A fan module slides into the rear of a switch and must lock there by itself. One thumb frees it, with 30 N at most, while the other modules keep running.

Datum: module's middle (x), its rear face (y, positive outside the case), its underside (z); mm.
- The module's steel side is at x20.7, from y-60 to y-2, 41 high. The latch is fixed to it.
- The case's wall has its near face at x27.19 and is 0.91 thick. Its window spans y-21.3 to -13.3, z18.25 to 23.75.
- At y0 the latch passes a slot in the module's rear plate: x23.3 to 26.7 and open beyond, z17.1 to 24.9.
- The next module's side slides past at x28.3, also outside the case.
- Warm, dry exhaust air.
- 20,000 a year.

One strip of spring steel can be fixing, spring, hook and thumb piece at once. I use half-hard stainless 304, 0.76 mm, which needs no plating, from a progressive die.

A pad 20 mm high is spot welded to the module's side. From y = -45 the leaf, 7 mm wide, steps out until its face lies on the case's wall at x = 27.19.

A barb, lanced 6 mm long and bent out by 9°, reaches 0.93 mm into the window, through the wall's full thickness. Its slope presses the leaf aside on the way in. Its tip then catches the window's rear edge with 0.7 mm of play.

With I = 7 x 0.76³ / 12 = 0.26 mm⁴, about 2 N near the end draws the barb out, before preload and friction. That is far below 30 N.

The leaf runs on to y = 15 for the thumb. The next module passes it 1.1 mm clear, and its last 5 mm lean a further 2.5 mm away, toward its own fan.

CAD program (CadQuery, mm):

```python
"""Fan latch. A leaf, spot welded to the carrier's side; a thumb presses its end toward the fan.
The end leans the same way, clear of the next module as that slides past"""

import cadquery as cq

SKIN = 0.91
FAN_PITCH = 49
FAN_FLANGE = 7.2
CARRIER_W = 41.4
FAN_L = 56
FAN_Z = 21
WEB_X = (FAN_PITCH + FAN_FLANGE) / 2 - SKIN  # from a fan's middle to the face that its latch presses on
LEAF_T = 0.76
LEAF_W = 7
LEAF_ROOT = -45
LEAF_X = WEB_X - LEAF_T / 2
BARB_W, BARB_L, BARB_RISE, BARB_Y = 3.5, 6, 9, -20


def block(xs, ys, zs):
    size = [abs(b - a) for a, b in (xs, ys, zs)]
    middle = tuple((a + b) / 2 for a, b in (xs, ys, zs))
    return cq.Workplane("XY", origin=middle).box(*size)


def both(size, middle=0):
    return middle - size / 2, middle + size / 2


def folded(z, path, length, t, r):
    """A strip of sheet, bent along the middle line path."""
    points = [cq.Vector(x, y) for x, y in path]
    runs = [(b - a).normalized() for a, b in zip(points, points[1:])]
    normals = [cq.Vector(-run.y, run.x) for run in runs]
    miters = [
        (m + n) * (t / 2 / (1 + m.dot(n)))
        for m, n in zip(normals[:1] + normals, normals + normals[-1:])
    ]
    left = [p + m for p, m in zip(points, miters)]
    right = [p - m for p, m in zip(points, miters)]
    outline = [(p.x, p.y) for p in left + right[::-1]]
    strip = cq.Workplane("XY", origin=(0, 0, z)).polyline(outline).close().extrude(length)

    for i in range(1, len(points) - 1):
        inner, outer = left[i], right[i]
        if runs[i - 1].cross(runs[i]).z < 0:
            inner, outer = outer, inner
        for corner, radius in ((inner, r), (outer, r + t)):
            middle = (corner.x, corner.y, z + length / 2)
            strip = strip.edges(cq.selectors.NearestToPointSelector(middle)).fillet(radius)
    return strip


root = (CARRIER_W + LEAF_T) / 2
path = [(root, -FAN_L - 3), (root, LEAF_ROOT), (LEAF_X, -26), (LEAF_X, 10), (LEAF_X - 2.5, 15)]
latch = folded(FAN_Z - LEAF_W / 2, path, LEAF_W, LEAF_T, 2)
latch = latch.union(block(both(LEAF_T, root), (-FAN_L - 3, LEAF_ROOT - 2), both(20, FAN_Z)))

# The barb is a tab cut on three sides, rising from its root in mid sheet
barb_x, barb_y = both(LEAF_T, LEAF_X), (BARB_Y, BARB_Y + BARB_L)
hinge = (
    cq.Workplane("XY", origin=(LEAF_X, BARB_Y, FAN_Z - BARB_W / 2))
    .circle(LEAF_T / 2)
    .extrude(BARB_W)
)
tab = block(barb_x, barb_y, both(BARB_W - 0.1, FAN_Z)).rotate(
    (LEAF_X, BARB_Y, 0), (LEAF_X, BARB_Y, 1), -BARB_RISE
)
latch = latch.cut(block(barb_x, barb_y, both(BARB_W, FAN_Z))).union(hinge).union(tab)

result = latch
```
